- Screws on the front of a suction handpiece and clamps whatever tip is fitted.
- Datum: the handle's front face; sizes run forward from it.
- Handle: male thread M12 x 1.25, from 0 to 8 mm.
- Soft silicone socket: from 9.5 to 22 mm, 9.2 outside at its rear and 10 near its front, where the edge is bevelled to 9.2. It must be squeezed to seal on what is pushed into it.
- Tip adapter: collar 7.9 across, then a flange of 8.8 with a conical front, from 24.2 to 23.3 mm. It must be held firmly. Ahead of 31.5 mm it is a slim cone. Behind the flange, a 7 mm shank runs back inside the socket to 12.5 mm, where it lands on a hard hose connector that bears on the front end of the handle's thread.
- Or a glass pipette of 6.5 to 7.5 in its place.
- Closed by hand, about 150 N mm, often with wet gloves.
- Steam at 121 °C for 20 minutes, waste liquid, ethanol.
- 3,000 a year.

Two things have to be clamped by one turn of the hand: a hard flange and a soft socket. The cap does both with its inside shape, so it is a single moulding, in PPS-GF40 for a thread that keeps its form in steam.

From the front, an 8 mm mouth passes the adapter's collar or a 7.5 mm glass pipette. Behind it a short cone matches the adapter's flange and pulls it back and central. Then a long, slow cone, 9.2 widening to 10.5 mm, slides over the 10 mm socket. It squeezes the socket's front by at least 0.3 mm a side onto the shank or glass.

The M12 x 1.25 thread engages over 7.6 mm, and the cap ends 0.4 mm short of the handle, so the clamped parts stop it and not the handle's face. Outside, it grows from about 11 to 17 mm, with twelve flutes for wet gloves. The inside widens steadily to the rear, so one core forms it and unscrews.

The model, in FreeCAD:

```python
"""Nose cap. z runs back from the front end of the tip adapter; the handle's front face is at z = 70."""

import math

import FreeCAD as App
import Part
from FreeCAD import Vector

FRONT = 70
NOSE_THREAD, SPIGOT_X, NOSE_X, NOSE_D, NOSE_GAP, MOUTH_D = (12, 1.25), 62, 41, 17, 0.4, 8
SOCKET_D = 10
SEAT_X = 46
SOCKET_X = 48


def turned(*points):
    """Revolves the outline (radius, height) about Z; a third number rounds that corner."""
    corners = [Vector(p[0], 0, p[1]) for p in points]
    ends, arcs = [], []
    for i, p in enumerate(points):
        corner = corners[i]
        start, stop, arc = corner, corner, None
        if len(p) > 2:
            back = (corners[i - 1] - corner).normalize()
            ahead = (corners[(i + 1) % len(corners)] - corner).normalize()
            half = back.getAngle(ahead) / 2
            inward = (back + ahead).normalize()
            length = p[2] / math.tan(half)
            start, stop = corner + back * length, corner + ahead * length
            middle = corner + inward * (p[2] / math.sin(half) - p[2])
            arc = Part.Arc(start, middle, stop).toShape()
        ends.append((start, stop))
        arcs.append(arc)
    edges = []
    for i, arc in enumerate(arcs):
        edges.append(Part.LineSegment(ends[i - 1][1], ends[i][0]).toShape())
        if arc:
            edges.append(arc)
    return Part.Face(Part.Wire(edges)).revolve(Vector(0, 0, 0), Vector(0, 0, 1), 360)


# inside, a seat clamps the tip adapter and a cone closes the socket
end, r, thread = FRONT - NOSE_GAP, NOSE_D / 2, NOSE_THREAD[0] / 2
mouth, wide = MOUTH_D / 2, SOCKET_D / 2 + 0.25
cap = turned((mouth + 0.3, NOSE_X), (5.7, NOSE_X, 1), (r - 0.5, NOSE_X + 14, 60), (r, end), (thread, end), (thread, SPIGOT_X - 1), (wide + 0.05, SPIGOT_X - 1),
             (wide, SOCKET_X + 7.5), (mouth + 0.6, SOCKET_X), (mouth + 0.55, SEAT_X + 1), (mouth + 0.05, SEAT_X), (mouth, NOSE_X + 0.5))

groove = Part.makeCylinder(0.9, 18)
groove.Placement = App.Placement(Vector(6.1, 0, NOSE_X - 1), App.Rotation(Vector(0, 1, 0), 7.5))
for i in range(12):
    cap = cap.cut(groove.rotated(Vector(0, 0, 0), Vector(0, 0, 1), i * 30))

result = cap
Part.show(result)
```
